- Joins the bronze nut of a vertical lift screw to a carriage plate.
- Datum: the screw's axis, at the top of the nut's flange.
- The nut's body is 24 mm across and stands 36 mm up from the flange, which is 32 mm across. The nut must not turn.
- The carriage plate's rear face is 16.5 mm from the axis. It has four 5.5 mm holes, 30 mm apart across and 26 mm apart in height, centred 22 mm above the datum.
- Behind, a fixed column is 19 mm from the axis. To one side, a guide block is 23 mm away. The other side is open.
- Load: about 700 N down on the flange, and at most 3.1 kN, leaving out the screw's friction, if it is driven on at 2 N·m with the carriage against its top stop. Against the bottom stop, the same force pulls the nut down, away from the block.
- We need 60 a year.

The carriage's weight should press on the nut's flange, not hang on a small screw, so the block simply stands on the flange with the nut's body in a 24 mm bore. An M5 set screw from the open side keeps the nut from turning. It can't be trusted to keep the nut in the block: if the carriage is driven down against its bottom stop, or onto something in its way, the lift screw pushes the nut down with up to 3.1 kN, and the set screw grips with only 1 kN or so. The nut could slide out, and a carriage held up by an obstacle could then drop. So the nut's body is also bonded into the bore with high-strength retaining compound. This is spread on the degreased nut, not in the bore, so that the surplus is wiped down to the flange, away from the lift screw's thread. Over the body's 2700 mm², 3.1 kN is 1.2 MPa, and such compounds hold several times that. A worn nut is changed together with its block.

The neighbours set the outline. At 33 mm deep the block touches the carriage plate and clears the column by 2.5 mm. At 42 mm wide it clears the guide block by 2 mm. The bore leaves 4.5 mm of wall in front and behind.

Four M5 threads, 12 mm deep, take the screws from the plate. They lie just outside the bore, with about 1 mm of metal between, which is enough for the 1 kN or so that each screw sees against the stop. The block is 44 mm high so that these threads have room above and below.

At such loads aluminium 6061 will do. It is milled from a block, tapped in a jig and anodised.

The part in build123d (millimetres):

```python
"""Nut block.

The origin lies on the screw's axis at the block's mid-height, 22 mm above the brief's datum.
z points up, x toward the carriage plate, and -y toward the open side.
"""

from math import radians, tan
from build123d import *

G18, G14 = 9.73, 13.16  # pipe threads G1/8 and G1/4
PITCH = {3: 0.5, 4: 0.7, 5: 0.8, 6: 1, 8: 1.25, 10: 1.5, 12: 1.75, G18: 0.907, G14: 1.337}
CORE = {3: 2.5, 4: 3.3, 5: 4.2, 6: 5, 8: 6.8, 10: 8.5, 12: 10.2, G18: 8.8}
LEAD = 0.5  # lead-in chamfer of seats and shaft ends
COLUMN = 120
RAIL_SEAT = 1.5
BLOCK_SEAT = 3
RAIL_X = COLUMN / 2 - RAIL_SEAT
BLOCK_H = 40
SCREW_X = 79
NUT_BLOCK_W = 42
NUT_BLOCK_H = 44
NUT_D = 24
NUT_BOLTS = (30, 26)
CARRIAGE_X = RAIL_X + BLOCK_H - BLOCK_SEAT
X, Y, Z = Vector(1, 0, 0), Vector(0, 1, 0), Vector(0, 0, 1)


def facing(point, way, x_way=None):
    """A place at point whose z axis looks along way."""
    return Location(Plane(origin=point, x_dir=x_way, z_dir=way))


def grid(a, b):
    return [(s * a / 2, t * b / 2) for s in (-1, 1) for t in (-1, 1)]


def outline(corners):
    """A face through corners (x, y) or (x, y, radius), anticlockwise."""
    face = Face(Wire.make_polygon([c[:2] for c in corners]))
    for x, y, radius in (c for c in corners if len(c) > 2):
        face = face.fillet_2d(radius, [face.vertices().sort_by_distance((x, y, 0))[0]])
    return face


def half_section(points):
    """Points (radius, z) or (radius, z, fillet) as a face to revolve about the z axis."""
    return Plane.XZ * outline(points)


class Drilling(BasePartObject):
    """A hole down from each place, by its half section."""

    def __init__(self, points):
        super().__init__(Solid.revolve(half_section([(0, 0), *points]), 360, Axis.Z), mode=Mode.SUBTRACT)


def drill_point(d, depth):
    return [(d / 2, -depth), (0, -depth - d / 2 * tan(radians(20)))]


def plain(d, depth):
    """A through hole, or one with a flat floor."""
    Drilling([(d / 2, 0), (d / 2, -depth), (0, -depth)])


def seat(d, depth):
    """A bored or reamed seat with a lead-in."""
    Drilling([(d / 2 + LEAD, 0), (d / 2, -LEAD), (d / 2, -depth), (0, -depth)])


def tapped(d, depth, core_depth=None):
    """A blind thread, with its core hole three pitches deeper."""
    Drilling([(d / 2, 0), (d / 2, -depth), (CORE[d] / 2, -depth), *drill_point(CORE[d], core_depth or depth + 3 * PITCH[d])])


NUT_BLOCK_FACE = CARRIAGE_X - SCREW_X

with BuildPart() as block:
    with BuildSketch():
        RectangleRounded(2 * NUT_BLOCK_FACE, NUT_BLOCK_W, 2)
    extrude(amount=NUT_BLOCK_H / 2, both=True)
    with Locations(facing((0, 0, -NUT_BLOCK_H / 2), -Z)):
        seat(NUT_D, NUT_BLOCK_H)  # the nut is bonded in with retaining compound
    with Locations(*(facing((NUT_BLOCK_FACE, y, z), X) for y, z in grid(*NUT_BOLTS))):
        tapped(5, 12)
    with Locations(facing((0, -NUT_BLOCK_W / 2, 0), -Y)):
        plain(5, NUT_BLOCK_W / 2)  # M5, locks the nut

result = block.part
```
